The last reduction of a heavy mover's drive needs its small gear. It plugs into a gearbox and drives a roller gear beside it.

Depths are from the gearbox output's end face. The hollow output has a plain 36 mm bore to 28 mm depth. An internal involute spline of 21 teeth, module 1.5 at 20 degrees, is usable from 30 mm to the floor at 49 mm. The floor has an M6 thread, 13 mm deep.

The roller gear has 30 teeth of module 3 at 20 degrees, with its axis 67.13 mm away. Its teeth stand from 2 to 34 mm outside the end face. A collar on the roller begins at 35.5 mm, and the roller floats by 0.3 mm. Under load the roller's axle bends, and the gear's teeth then slant by 0.15 degrees to the small gear's axis, the way that a left-handed helix on the small gear would follow.

Peak torque is 535 N m in either direction, with many starts. The gear sits in grease. It must go in and out from the roller's side without opening the gearbox. Allow for 400 a year.

At this centre distance 14 teeth fit. Unshifted, 14 and 30 teeth of module 3 would run at 66 mm; a profile shift of 0.4 brings them to 67.13 mm. It also avoids the undercut that a plain 14-tooth gear would have.

Peak tooth force is 535 N m / 21 mm = 25.5 kN, so I use case-hardened 16MnCr5. The teeth are 34 mm long, cover the roller gear's whole face and end 1.5 mm short of the collar. They have a left-handed helix of 0.15 degrees, so that under load they lie along the roller gear's teeth. Straight teeth would then be 0.08 mm out of line over the 32 mm of mesh, and one end would carry too much of the force.

The shank is in one piece with the teeth. A ground seat of 35.98 mm, 16 mm long, centres it, and a hobbed spline 18 mm long takes the torque. The neck between them is 27.25 mm across. With the screw hole through it, torsion there is about 135 MPa.

A 6.6 mm hole runs through, with an 11 mm counterbore 12 mm deep. One M6 × 80 screw draws the pinion home from the roller's side.

CAD program (CadQuery, mm):

```python
"""Pinion."""

import math
import cadquery as cq

MODULE, PRESSURE_ANGLE, BACKLASH = 3, 20, 0.15
PINION_TEETH = 14
PINION_SHIFT = 0.4
PINION_HELIX = -0.15  # degrees, left-handed: the teeth lie along the roller gear's when the load bends its axle
PINION_X = 164
PINION_W = 34
SPLINE_MODULE, SPLINE_BACKLASH = 1.5, 0.1
PINION_SPLINE, PINION_SPLINE_X, PINION_SEAT_D, PINION_SEAT_X, PINION_PLAY, PINION_RECESS = 21, (116, 134), 36, 148, 0.02, (11, 12)
CLEAR = {3: 3.4, 4: 4.5, 5: 5.5, 6: 6.6, 8: 9, 10: 11, 12: 13.5, 16: 17.5}


def polar(r, degrees):
    return cq.Vector(r * math.cos(math.radians(degrees)), r * math.sin(math.radians(degrees)), 0)


def turned(profile):
    """A piece turned about z from its half section, given as (r, z)."""
    return cq.Workplane("XZ").polyline(profile).close().revolve(360, (0, 0, 0), (0, 1, 0))


def tip_radius(count, module=MODULE, shift=0):
    return module * (count / 2 + 1 + shift)


def root_radius(count, module=MODULE, shift=0):
    return module * (count / 2 - 1.25 + shift)


def teeth(count, module=MODULE, shift=0, backlash=BACKLASH, clearance=0):
    """The outline of a spur gear or a spline with a tooth on +x."""
    pitch, angle = module * count / 2, math.radians(PRESSURE_ANGLE)
    base, tip, root = pitch * math.cos(angle), tip_radius(count, module, shift) + clearance, root_radius(count, module, shift)
    thickness = module * (math.pi / 2 + 2 * shift * math.tan(angle)) - backlash
    involute = lambda r: math.sqrt(max(r * r / base**2 - 1, 0)) - math.acos(min(base / r, 1))
    half = lambda r: math.degrees(thickness / (2 * pitch) + involute(pitch) - involute(r))
    start = max(base, root + 0.4 * module)
    radii = [start + (tip - start) * k / 4 for k in range(5)]
    foot = min(half(start) + math.degrees(0.25 * module / root), 170 / count)
    edges = []
    for k in range(count):
        at = 360 * k / count
        for s in (-1, 1):
            edges.append(cq.Edge.makeSpline([polar(r, at + s * half(r)) for r in radii]))
            edges.append(cq.Edge.makeTangentArc(polar(root, at + s * foot), polar(1, at + s * (foot - 55)), polar(start, at + s * half(start))))
        edges.append(cq.Edge.makeThreePointArc(polar(tip, at - half(tip)), polar(tip, at), polar(tip, at + half(tip))))
        edges.append(cq.Edge.makeThreePointArc(polar(root, at + foot), polar(root, at + 180 / count), polar(root, at + 360 / count - foot)))
    return cq.Workplane("XY").newObject([cq.Wire.assembleEdges(edges)]).toPending()


def spline(count):
    return teeth(count, SPLINE_MODULE, backlash=SPLINE_BACKLASH)


def from_x(zero, profile):
    """A half section given as (r, x), x being measured outward from the machine's middle, with z = 0 put at x = zero."""
    return [(r, x - zero) for r, x in profile]


def pinion_shank():
    """From the spline's end to the teeth; z = 0 bears on the gearbox's output."""
    tip, neck, seat = tip_radius(PINION_SPLINE, SPLINE_MODULE), root_radius(PINION_SPLINE, SPLINE_MODULE) - 0.25, (PINION_SEAT_D - PINION_PLAY) / 2
    end, start = PINION_SPLINE_X
    return from_x(PINION_X, [(tip, end), (tip, start), (neck, start), (neck, PINION_SEAT_X), (tip, PINION_SEAT_X), (seat, PINION_SEAT_X + seat - tip), (seat, PINION_X)])


(_, end), (_, start), *shank = pinion_shank()
twist = math.degrees(PINION_W * math.tan(math.radians(PINION_HELIX)) / (MODULE * PINION_TEETH / 2))  # over the teeth's length
result = (
    teeth(PINION_TEETH, shift=PINION_SHIFT)
    .twistExtrude(PINION_W, twist)
    .union(turned([(0, start), *shank, (0, 0)]))
    .union(spline(PINION_SPLINE).extrude(start - end).translate((0, 0, end)))
    .faces(">Z")
    .workplane()
    .cboreHole(CLEAR[6], PINION_RECESS[0], PINION_RECESS[1])
)
```
